The nose of a rental camera drone hits things first. This part holds and protects the flight camera there. Datum: the nose post's axis at the duct's top; x right, y forward, z up.
- Duct deck at z = 0, with M2 screws from below at (±13.2, 32.8) that stand 5 mm above it.
- Frame plate at z = 10.5 to 12.5, ending at y = 9.5, with an M2 screw from above at the datum axis.
- Camera body 20 wide, 11 deep, 20 mm high, 8.3 g. An M2 thread in each side lies on the tilt axis. The lens is 16 mm across and ends 14 mm ahead of the axis; a cable leaves the back.
- Tilt by hand from level to 35 degrees up; it must hold at 10 g.
- On top, a standard three-lug M3 mount (3 mm lugs, 3.2 mm gaps) for a 30 g action camera.
- 20 N rearward push.
- Yearly need: 1,000.

A push of 20 N should bend this part, not break it, so it is moulded TPU. If the two deck screws took the whole push, each would press 10 N on 4 mm², or 2.5 MPa, which TPU bears easily. A 2.9 mm tab under the nose screw ties the back down.

The cheeks are about 2.1 mm thick. The camera turns between two raised pads, and its screws clamp only 1.4 mm of cheek, so short screws reach the threads. At 10 g the camera needs some 4 mN·m to stay put; the pads' friction should exceed that, to be tested. The lens stops on a chin bar at -10 degrees and on the roof at 40. Tilted near 30 degrees, the lens's lower rim swings 16.1 mm ahead of the tilt axis, or 15.7 mm with its edge chamfered by 0.8 mm. Cheeks that ended 15.5 mm ahead would let a flat wall strike the lens first, so their front edges stand 17 mm ahead, 0.9 mm beyond the unchamfered rim. They are then 3 mm ahead of a level lens and 10 mm to each side of its axis, where a very wide picture may show them; that is to be tested too.

The deck screws' lock nuts slide in from the sides. Their slots are 3.95 mm wide for 4 mm nuts, so the nuts stay in while the duct is off. The outer lugs have a flat seat for an M3 head on one side and a nut pocket on the other.

The model, in CadQuery:

```python
"""Camera hood. The origin lies 25 mm behind and 20 mm below the brief's datum; the axes point the same way."""

import math
import cadquery as cq

DUCT_TOP = 20
POST_FREE = 10.5
PLATE_T = 2
PLATE_Z = DUCT_TOP + POST_FREE
PLATE_TOP = PLATE_Z + PLATE_T
CORNER_R = 25  # from the origin forward to the nose post
M2_CLEAR = 2.2
CORNERS = [(CORNER_R, 0), (0, CORNER_R), (-CORNER_R, 0), (0, -CORNER_R)]
NOSE_POST = CORNERS[1]
NOSE_TIP_Y = 34.5
HOOD_SCREWS = [(13.2, 57.8), (-13.2, 57.8)]
PLAY = 0.25
HOOD_HALF, HOOD_TOP_HALF, HOOD_SHOULDER_Z, HOOD_TOP = 12.4, 9.5, 36, 48
HOOD_BACK_HALF, HOOD_BACK_Y, HOOD_FULL_Y, HOOD_BASE_T, HOOD_BAR_Y = 9.6, 27.5, 40, 2, 55
LUG_Y, LUG_R, LUG_T, LUG_GAP, LUG_HOLE = 32.5, 5, 3, 3.2, 3.2  # the small three-lug M3 mount of light action cameras
LUG_Z, LUG_SEAT_D, LUG_NUT = HOOD_TOP - LUG_R, 6.2, 5.45  # a flat seat for an ISO 4762 M3 head, and a pocket that grips its nut
HOOD_FRONT, ROOF_END = 64, 51  # the cheeks' front edges stand ahead of the lens's rim at every tilt
HOOD_CHIN = [(NOSE_TIP_Y + 1, PLATE_TOP), (HOOD_FULL_Y - 2, PLATE_Z - 2), (51, DUCT_TOP), (61, DUCT_TOP), (61.4, 25.4), (HOOD_FRONT, 31)]  # the parting line; it leans 4 degrees or more
HOOD_SIDE = [*HOOD_CHIN, (HOOD_FRONT, 35), (60, 41), (ROOF_END, 41.5), (ROOF_END, 47.5), (LUG_Y, HOOD_TOP), (HOOD_BACK_Y, LUG_Z), (HOOD_BACK_Y, PLATE_TOP)]
ROOF_SHOULDER, ROOF_CROWN = 42, 46
CAMERA_Y, CAMERA_Z, CAMERA_SWING, TILT = 47, 32.2, 11.9, (-10, 40)  # the lens meets the chin bar and the roof's brow
CAMERA = (20, 11, 20)
LENS_D = 16
CHEEK_T, CHEEK_PAD_D, CHEEK_RECESS_D = 1.4, 7, 4.5  # where the camera's screws clamp
HOOD_EAR_R, HOOD_EAR_H, HOOD_TAB_W, HOOD_TAB_T = 3.2, 4, 7, 2.9
NUT_SLOT_W, NUT_SLOT_H = 3.95, 3.4  # grips an M2 lock nut by its flats


def hood_side_holes(side):
    """What enters the hood from its right (1) or left (-1): the lugs' hole and seat, the camera screw's hole and recess, and the nut's slot."""
    far, seat, (x, y) = 3 * HOOD_HALF, 1.5 * LUG_T + LUG_GAP, HOOD_SCREWS[0]
    lug = cq.Workplane("YZ", origin=(side * seat, LUG_Y, LUG_Z))
    if side > 0:
        holes = lug.circle(LUG_SEAT_D / 2).extrude(side * (far - seat))
    else:
        holes = lug.polygon(6, LUG_NUT, circumscribed=True).extrude(side * (far - seat))
    for at, d, start in (((LUG_Y, LUG_Z), LUG_HOLE, 0), ((CAMERA_Y, CAMERA_Z), M2_CLEAR, CAMERA[0] / 2), ((CAMERA_Y, CAMERA_Z), CHEEK_RECESS_D, CAMERA[0] / 2 + CHEEK_T)):
        holes = holes.union(cq.Workplane("YZ", origin=(side * start, *at)).circle(d / 2).extrude(side * (far - start)))
    nut_slot = (
        cq.Workplane("XY", origin=(0, 0, DUCT_TOP + HOOD_BASE_T))
        .pushPoints([(side * x, y)])
        .polygon(6, NUT_SLOT_W / math.cos(math.pi / 6))
        .extrude(NUT_SLOT_H)
        .pushPoints([(side * (x + far) / 2, y)])
        .rect(far - x, NUT_SLOT_W)
        .extrude(NUT_SLOT_H)
    )
    return holes.union(nut_slot)


def camera_room():
    """The room in which the camera tilts, under an arched roof whose brow lies along the lens at full tilt."""
    inner, front, crown, tilt = CAMERA[0] / 2 + PLAY, HOOD_FRONT + 1, CAMERA_Z + CAMERA_SWING, math.radians(TILT[1])
    brow = [(CAMERA_Y + ((z - CAMERA_Z) * math.cos(tilt) - LENS_D / 2) / math.sin(tilt), z) for z in (HOOD_TOP, crown)]
    swing = cq.Workplane("YZ", origin=(0, CAMERA_Y, CAMERA_Z)).circle(CAMERA_SWING).extrude(inner, both=True)
    way_out = (
        cq.Workplane("YZ")
        .polyline([(CAMERA_Y, DUCT_TOP), (HOOD_BAR_Y - 1, DUCT_TOP), (HOOD_BAR_Y, DUCT_TOP + HOOD_BASE_T), (front, DUCT_TOP + HOOD_BASE_T), (front, HOOD_TOP), *brow, (CAMERA_Y, crown)])
        .close()
        .extrude(inner, both=True)
    )
    arch = (
        cq.Workplane("XZ")
        .moveTo(inner, ROOF_SHOULDER)
        .lineTo(inner, 0)
        .lineTo(-inner, 0)
        .lineTo(-inner, ROOF_SHOULDER)
        .threePointArc((0, ROOF_CROWN), (inner, ROOF_SHOULDER))
        .close()
        .extrude(-front)
    )
    return swing.union(way_out).intersect(arch)


hood = (
    cq.Workplane("YZ")
    .polyline(HOOD_SIDE)
    .close()
    .extrude(HOOD_HALF, both=True)
    .union(cq.Workplane("YZ", origin=(0, LUG_Y, LUG_Z)).circle(LUG_R).extrude(HOOD_HALF, both=True))
)

# The cheeks draw in toward the top and toward the back
front_view = (
    cq.Workplane("XZ")
    .moveTo(0, 0)
    .lineTo(HOOD_HALF, 0)
    .lineTo(HOOD_HALF, HOOD_SHOULDER_Z)
    .tangentArcPoint((HOOD_TOP_HALF, HOOD_TOP), relative=False)
    .lineTo(0, HOOD_TOP)
    .close()
    .extrude(-HOOD_FRONT)
    .mirror("YZ", union=True)
)
top_view = (
    cq.Workplane("XY")
    .moveTo(HOOD_BACK_HALF - 2, HOOD_BACK_Y)
    .lineTo(0, HOOD_BACK_Y)
    .lineTo(0, HOOD_FRONT)
    .lineTo(HOOD_HALF, HOOD_FRONT)
    .lineTo(HOOD_HALF, HOOD_FULL_Y)
    .tangentArcPoint((HOOD_BACK_HALF - 2, HOOD_BACK_Y), relative=False)
    .close()
    .extrude(HOOD_TOP)
    .mirror("YZ", union=True)
)
hood = hood.intersect(front_view).intersect(top_view)

# Two ears on the nose deck, clear of the camera's way out, and a tab under the nose post's screw
ears = (
    cq.Workplane("XY", origin=(0, HOOD_SCREWS[0][1], DUCT_TOP))
    .slot2D(2 * HOOD_SCREWS[0][0] + 2 * HOOD_EAR_R, 2 * HOOD_EAR_R)
    .extrude(HOOD_EAR_H)
)
tab = (
    cq.Workplane("XY", origin=(0, 0, PLATE_TOP))
    .pushPoints([(0, (CORNER_R + HOOD_BACK_Y + 2) / 2)])
    .slot2D(HOOD_BACK_Y + 2 - CORNER_R + HOOD_TAB_W, HOOD_TAB_W, 90)
    .pushPoints([NOSE_POST])
    .circle(M2_CLEAR / 2)
    .extrude(HOOD_TAB_T)
)
hood = hood.union(ears).union(tab).cut(camera_room())

# Slots between the three lugs
lug_slot = (
    cq.Workplane("YZ", origin=(LUG_T / 2, LUG_Y, LUG_Z))
    .circle(LUG_R + 0.4)
    .extrude(LUG_GAP)
    .pushPoints([(0, (LUG_R + 1) / 2)])
    .rect(2 * LUG_R + 0.8, LUG_R + 1)
    .extrude(LUG_GAP)
)
hood = hood.cut(lug_slot).cut(lug_slot.mirror("YZ"))

# The camera turns between two pads with sloping rims
for side in (1, -1):
    pad = cq.Solid.makeCone(
        CHEEK_PAD_D / 2,
        CHEEK_PAD_D / 2 + 1,
        2 * PLAY,
        pnt=cq.Vector(side * CAMERA[0] / 2, CAMERA_Y, CAMERA_Z),
        dir=cq.Vector(side, 0, 0),
    )
    hood = hood.union(cq.Workplane(obj=pad))
for side in (1, -1):
    hood = hood.cut(hood_side_holes(side))
hood = hood.cut(
    cq.Workplane("XY", origin=(0, 0, DUCT_TOP))
    .pushPoints(HOOD_SCREWS)
    .circle(M2_CLEAR / 2)
    .extrude(HOOD_BASE_T)
)

result = hood
```
